At the front end of a bag sealer's jaw, the heater ribbon hooks onto a live spring tongue (31 V) in an opening in the body. Design the cover that keeps fingers off it. It comes off whenever the ribbon is changed, so one screw only.

Datum: that screw's M5 thread in the body's flat top, x away from the jaw. The opening spans x −59 to −40 mm, y ±8. The tongue stands up to 3.7 mm above the flat near x −47. The ribbon's brass end, 8 mm wide, comes in along the flat from the jaw. The jaw ends at x −59, and up to there the ribbon can reach 250 °C while sealing.

The flat is 29 mm wide and ends at x 15. The closing arm comes down to 17 mm above it. Dry room; 10,000 a year.

The cover sits close to a hot ribbon and over a live part, so it is moulded in glass-filled PBT of grade V0. Its open end starts at x −56, 3 mm clear of the hot length, and lets the brass end in.

It is 28 mm wide and 7 mm high with 2 mm walls. The roof inside is 5 mm up, which leaves 1.3 mm above the tongue and 10 mm below the arm. The upper sides slope inward at 35°, and there the wall is 1.6 mm thick.

One screw alone would let it swing. A tab 14 mm wide therefore reaches 2.5 mm down into the 16 mm opening and keys it. The screw goes through a solid boss 10 mm across, so tightening it does not bend the roof, and its head is countersunk.

All faces draw from the rim, so a simple two-part mould does.

CAD program (CadQuery, mm):

```python
"""Terminal cover."""

import math

import cadquery as cq

SLOT_X = 279
SLOT_Y = 8
COVER_X, COVER_L, COVER_Y, COVER_H, COVER_WALL = 319, 56, 14, 7, 2
CSK_D = 9.5


def countersink(d, head):
    """The seat of a countersunk screw whose head lies flush at z = 0."""
    depth = (head - d) / 2
    seat = cq.Solid.makeCone(d / 2, head / 2, depth, cq.Vector(0, 0, -depth))
    shank = cq.Solid.makeCone(d / 2, d / 2 + 0.1, 10, cq.Vector(0, 0, -10))
    return cq.Workplane(obj=seat).union(shank)


def cover_form(w):
    r = COVER_Y - w
    top_r = r - 2 * math.tan(math.radians(1.5))
    base = (
        cq.Workplane(origin=(-COVER_L, 0, 0))
        .slot2D(2 * (COVER_L + r), 2 * r)
        .extrude(2, taper=1.5)
    )
    crown = (
        cq.Workplane(origin=(-COVER_L, 0, 2))
        .slot2D(2 * (COVER_L + top_r), 2 * top_r)
        .extrude(COVER_H - 2 - w, taper=35)
    )
    end = (
        cq.Workplane("XZ")
        .polyline([(-COVER_L - w, 0), (20, 0), (20, 10), (0.5 - COVER_L - w, 10)])
        .close()
        .extrude(20, both=True)
    )
    return base.union(crown).intersect(end)


# keys the cover in the body's slot
key_h = COVER_H + 1.5
key_draft = 2 * key_h * math.tan(math.radians(1))
key = (
    cq.Workplane(origin=(SLOT_X - COVER_X - 1.8, 0, -2.5))
    .rect(1.4, 2 * SLOT_Y - 2)
    .workplane(offset=key_h)
    .rect(1.4 + key_draft, 2 * SLOT_Y - 2 + key_draft)
    .loft(ruled=True)
)

cover = (
    cover_form(0)
    .cut(cover_form(COVER_WALL))
    .union(cq.Workplane(obj=cq.Solid.makeCone(5, 5.2, COVER_H - 1)))
    .union(key)
    .cut(countersink(5.3, CSK_D).translate((0, 0, COVER_H)))
)

result = cover
```
